On a toy drone's back sits a pod that senses obstacles by infrared echo. You are designing its upper half. Datum, in mm: x from the centre plane, y rearward, z from the ground.

- Pod base: rim at z = 49.6. Its half width is 13.7 at y = −53.2, 14.7 at −30.8 and 12.2 at −16.4. Pillars at (7, −48) and (−7, −21.6) seat at z = 46.5; 1.7 mm screws come up through them to z = 50.5.
- Emitters: four 5 mm LEDs with their axes on the rim plane. Two point forward and back at x = 0, two sideways at y = −30.6.
- Receiver: 5.4 across at (0, −30.6), with a rounded eye from z = 57.3 to 60 that must see all round.
- Circuit board: top at z = 46.4.

No emitter light may reach the receiver inside the pod. The cover carries no flight load, only the grip of a hand. Build rate: 200,000 a year.

Stray light is the main problem. A tube hangs from the roof round the receiver and stands on the circuit board. Its wall is about 1 mm of dark ABS. The colour must come from carbon black, since many dark dyes let infrared through; then the emitters cannot shine through the wall to the receiver. They can still shine under it, for the bare glass laminate of the circuit board lets infrared through too. So copper must cover both faces of the board under the tube and round it, with only narrow gaps at the leads. The first pods must show that the receiver then stays quiet with nothing near them to send an echo.

The roof lies at z = 56, so the whole rounded eye stands above it. The receiver passes through a 5.55 mm hole, which widens slightly downward for the mould and for easy entry.

The emitters' axes lie on the rim, so each window is half a 5.15 mm circle, open at the edge. The cover is then moulded without side cores and lowered over the LEDs.

Walls are 1.1 mm, and the sides lean at least 3°. Two bosses reach 3.1 mm below the rim to the pillars' seats. Each has a 1.35 mm pilot, 4.6 mm deep, in which the screw gets 4 mm of thread.

CAD program (build123d, mm):

```python
"""Pod cover."""

import math
from functools import cache
from build123d import *

BOSS_DRAFT = 1
RIB_DRAFT = 0.6
PILOT_D = 1.35
BOSS_D = 3.6
PILOT_DEPTH = 4.6
POD = [(13.7, -53.2, 1.8), (14.7, -30.8, 3), (12.2, -16.4, 1.8)]
POD_Z, POD_SEAM, POD_TOP, POD_RIDGE = 43.7, 49.6, 56, 7.2
POD_SCREWS = [(7, -48), (-7, -21.6)]
DOME_Y, DOME_D = -30.6, 5.4                                  # the round head of the receiver
EMITTER_L = 8.6
EMITTERS = [((15.8, DOME_Y), 0), ((0, -14.8), 90), ((-15.8, DOME_Y), 180), ((0, -53.1), 270)]      # tip, heading
POD_BOARD_Z = 45.6
POD_BOARD_T = 0.8


def polar(r, angle, centre=(0, 0)):
    return (centre[0] + r * math.cos(math.radians(angle)), centre[1] + r * math.sin(math.radians(angle)))


def symmetric(half):
    return [*half, *[(-p[0], *p[1:]) for p in reversed(half)]]


def rect(x0, x1, y0, y1, r=0):
    return [(x0, y0, r), (x1, y0, r), (x1, y1, r), (x0, y1, r)]


def outline(corners, inset=0.0, plane=Plane.XY, eased=False):
    """A closed wire through corners (x, y, radius), moved inward by inset. eased: each radius is the length of a soft blend instead."""
    if sum(a[0] * b[1] - a[1] * b[0] for a, b in zip(corners, [*corners[1:], corners[0]])) < 0:
        corners = corners[::-1]
    given, count, moved, edges = [Vector(c[0], c[1]) for c in corners], len(corners), [], []
    for i, p in enumerate(given):
        u, v = (p - given[i - 1]).normalized(), (given[(i + 1) % count] - p).normalized()
        half = math.atan2(u.cross(v).Z, u.dot(v)) / 2
        r = corners[i][2] if len(corners[i]) > 2 else 0
        back = r - inset * math.tan(half) if eased else (r - math.copysign(1, half) * inset) * abs(math.tan(half))
        moved.append((p + Vector(-u.Y - v.Y, u.X + v.X).normalized() * (inset / math.cos(half)), u, v, max(back, 0.15 if eased else 0.1 * abs(math.tan(half))) if r else 0))
    ends = []
    for i, (p, u, v, back) in enumerate(moved):
        fit = [min(1, 0.9 * (q - p).length / (back + other)) if back else 1 for q, _, _, other in (moved[i - 1], moved[(i + 1) % count])]
        ends.append((p - u * back * (fit[0] if eased else 1), p, p + v * back * (fit[1] if eased else 1), u, back))
    for i, (a, p, b, u, back) in enumerate(ends):
        if back:
            edges.append(Edge.make_bezier(a, p, b) if eased else Edge.make_tangent_arc(a, u, b))
        edges.append(Edge.make_line(b, ends[(i + 1) % count][0]))
    return plane.from_local_coords(Wire(edges))


def prism(corners, z0, z1, draft=0.0, inset=0.0):
    """The outline at z0, narrowing toward z1 by the draft; a negative draft widens it."""
    first = outline(corners, inset, Plane.XY.offset(z0))
    if not draft:
        return Solid.extrude(Face(first), (0, 0, z1 - z0))
    return Solid.make_loft([first, outline(corners, inset + abs(z1 - z0) * math.tan(math.radians(draft)), Plane.XY.offset(z1))], ruled=True)


def block(x0, x1, y0, y1, z0, z1, draft=0.0, r=0):
    return prism(rect(min(x0, x1), max(x0, x1), min(y0, y1), max(y0, y1), r), z0, z1, draft)


def peg(at, d, z0, z1, draft=0.0):
    """A round of diameter d at z0, narrowing toward z1 by the draft."""
    plane, h = Plane((*at[:2], z0), x_dir=(1, 0, 0), z_dir=(0, 0, z1 - z0)), abs(z1 - z0)
    return Solid.make_cone(d / 2, d / 2 - h * math.tan(math.radians(draft)), h, plane) if draft else Solid.make_cylinder(d / 2, h, plane)


def rod(start, way, d, length):
    return Solid.make_cylinder(d / 2, length, Plane(start, z_dir=way))


def across(corners, x0=-60, x1=60, inset=0.0, eased=False):
    """A side view (y, z) drawn out along x."""
    return Solid.extrude(Face(outline(corners, inset, Plane.YZ.offset(x0), eased)), (x1 - x0, 0, 0))


def hull(sections, inset, ruled=False):
    """A loft along y through front views (y, corners)."""
    return Solid.make_loft([outline(corners, inset, Plane.XZ.offset(-y), eased=True) for y, corners in sections], ruled)


def boss(at, tip, root):
    return peg(at, BOSS_D, tip, root, -BOSS_DRAFT)


def pilot(at, tip, root, depth=PILOT_DEPTH, d=PILOT_D):
    way = math.copysign(1, root - tip)
    return peg(at, d, tip - way * 0.1, tip + way * depth)


@cache
def pod_form(inset):
    def roof(y, facet, drop, side):
        return y, symmetric([(side + 3, 44), (side + 0.6, POD_TOP - 4.2), (side - 1.4, POD_TOP - 1.9, 2.2), (facet, POD_TOP - drop), (POD_RIDGE, POD_TOP)])

    (x0, front, _), (x1, middle, _), (x2, rear, _) = POD
    with BuildPart() as form:
        add(hull([roof(rear + 1, 7.5, 0.2, x2), roof(middle, 9.1, 1.1, x1), roof(front - 1, 7.6, 0.25, x0)], inset, ruled=True))
        add(prism(symmetric(POD), POD_SEAM - inset, 58, 3, inset * 0.95), mode=Mode.INTERSECT)
        add(across([(front - 2, 42), (rear + 2, 42), (rear + 2, POD_TOP - 3.4), (rear - 2.4, POD_TOP + 1), (front + 4.4, POD_TOP + 1), (front - 2, POD_TOP - 2.9)], inset=inset), mode=Mode.INTERSECT)
    return form.part


def emitter_place(tip, heading):
    return Location((*polar(-EMITTER_L, heading, tip), POD_SEAM), heading)


def emitter_windows():
    return [emitter_place(*e) * rod((1.1, 0, 0), (1, 0, 0), 5.15, 9) for e in EMITTERS]


POD_JOINT = POD_Z + 2.8


def receiver_bore():
    return peg((0, DOME_Y), DOME_D + 0.15, POD_TOP, POD_BOARD_Z, -RIB_DRAFT)


with BuildPart() as cover:
    add(pod_form(0))
    add([pod_form(1.1), *emitter_windows()], mode=Mode.SUBTRACT)
    add(peg((0, DOME_Y), DOME_D + 2.3, POD_BOARD_Z + POD_BOARD_T, POD_TOP - 0.5, -RIB_DRAFT))  # the well that screens the receiver from the emitters stands on the board
    add(receiver_bore(), mode=Mode.SUBTRACT)
    add([boss(at, POD_JOINT, POD_TOP - 0.5) & block(-20, 20, -60, 0, 40, POD_SEAM + 1).fuse(pod_form(0.5)) for at in POD_SCREWS])
    add([pilot(at, POD_JOINT, 60) for at in POD_SCREWS], mode=Mode.SUBTRACT)

result = cover.part
```
